When a scooter's rear suspension moves slowly, a little oil should leak past the rebound valve before its discs lift, through an opening of roughly 1 to 2 mm². This disc provides that leak: it lies directly on a piston face with six curved ports 60° apart, each 3 mm wide on a 7.9 mm radius and spanning 24° between the centres of its round ends, and it is covered by a stack of plain 21 mm discs. Every other port, three in all, feeds the rebound valve; the three between them open past the disc's rim and add nothing to the leak. It centres on a 7.96 mm shank, may be clamped at any angle, must bend with the stack under about 1.9 MPa, and is needed 30,000 times a year.

The disc must flex with its stack, so it is spring steel, 0.2 mm thick and 21 mm across, stamped from strip. The 8.1 mm hole slips over the shank.

The leak runs through notches in the rim, closed above by the next disc and below by the piston. Each is 1.8 mm wide, so it opens 1.8 × 0.2 = 0.36 mm². The notches reach in to 8.1 mm radius, and the rebound ports reach out to 9.4 mm, so they overlap by up to 1.3 mm.

Nothing sets the disc's angle. Ten notches at 36° solve that: at any angle four or five of them overlap a rebound port, some only partly, which keeps the opening within the range asked for. Three notches matched to the three rebound ports could all be clamped over solid metal and give no leak at all.

The model, in OpenSCAD:

```openscad
// Bleed shim.

$fn = 96;
eps = 0.01;

SHIM = [21, 0.2];  // diameter, thickness
SHIM_BORE = 8.1;
// notches in the first rebound shim, four or five of them over the rebound ports
BLEEDS = 10;
BLEED_W = 1.8;
BLEED_R = 9;

module washer(d, t, hole = SHIM_BORE) {
    linear_extrude(t)
        difference() {
            circle(d = d);
            circle(d = hole);
        }
}

module bleeds() {
    for (i = [0 : BLEEDS - 1])
        rotate(i * 360 / BLEEDS)
            translate([0, 0, -eps])
                linear_extrude(SHIM[1] + 2 * eps)
                    hull()
                        for (x = [BLEED_R, SHIM[0] - BLEED_R])
                            translate([x, 0])
                                circle(d = BLEED_W);
}

module shim() {
    difference() {
        washer(SHIM[0], SHIM[1]);
        bleeds();
    }
}

shim();
```
